Please design the seat that holds a wheel's fixed shaft on the robot's floor. A separate plate clamps the shaft from above.

Datum: the floor's upper face, at the middle of the seat; x along the shaft, y across. The shaft is 17 mm in diameter with two level flats, 14 mm apart and 42 mm long. Its axis must lie 27 mm up. Floor and clamp plate share four M6 screws at x ±10, y ±18; the threads are in the plate, and the screws come from below. The floor also has two reamed holes for 5 mm dowels at x 0, y ±21, which set the wheel's direction.

The tyre's middle is 118 mm from the datum along the shaft. A kerb lifts it with 300 N, and the motor twists the shaft with up to 30 N m. Wheels are changed in a contractor's yard. Quantity: 600 a year.

Two wheels that are not parallel make the robot pull to one side, so the shaft's direction must come from machined faces. The block is milled from 6061-T6, with slot, bolt holes and dowel holes cut in one set-up.

The slot is 17.06 mm wide, so the shaft slides in with hardly any side play and rests on its lower flat, 20 mm above the floor. The block is 33.5 mm high. The upper flat then stands 0.5 mm proud, and the plate grips the shaft before it can touch the block.

The block is 40 mm long along the shaft. The kerb's moment is 300 × 0.118 = 35 N m; over two screw rows 20 mm apart this adds about 0.9 kN to each M6 screw of one row, which is modest. Across, 54 mm leaves metal outside screws and dowels. The dowels press into 4.98 mm holes and stay with the block when it is lifted off.

The part in FreeCAD (millimetres):

```python
"""Axle block."""

import FreeCAD as App
import Part
from FreeCAD import Vector

TYRE_R = 160
BELLY = 111
M6_CLEAR = 6.6
TUBE = 20
FLOOR_T = 2
FLOOR_Z = BELLY + TUBE + FLOOR_T
SHAFT_D = 17
FLATS = 14
BLOCK_L = 54
BLOCK_W = 40
CLAMP_GAP = 0.5
BLOCK_SLOT, BLOCK_SEAT = SHAFT_D + 0.06, TYRE_R - FLATS / 2 - FLOOR_Z
BLOCK_H = BLOCK_SEAT + FLATS - CLAMP_GAP
CLAMP_HOLES = [(x, y) for x in (-10, 10) for y in (-18, 18)]
DOWEL_HOLES = [(0, -21), (0, 21)]
DOWEL_D = 5
DOWEL_TIGHT = 0.02

block = Part.makeBox(BLOCK_W, BLOCK_L, BLOCK_H, Vector(-BLOCK_W / 2, -BLOCK_L / 2, 0))
slot = Part.makeBox(BLOCK_W + 2, BLOCK_SLOT, FLATS, Vector(-BLOCK_W / 2 - 1, -BLOCK_SLOT / 2, BLOCK_SEAT))
holes = [Part.makeCylinder(M6_CLEAR / 2, BLOCK_H + 2, Vector(x, y, -1)) for x, y in CLAMP_HOLES]
holes += [Part.makeCylinder((DOWEL_D - DOWEL_TIGHT) / 2, BLOCK_H + 2, Vector(x, y, -1)) for x, y in DOWEL_HOLES]

result = block.cut([slot] + holes)
Part.show(result)
```
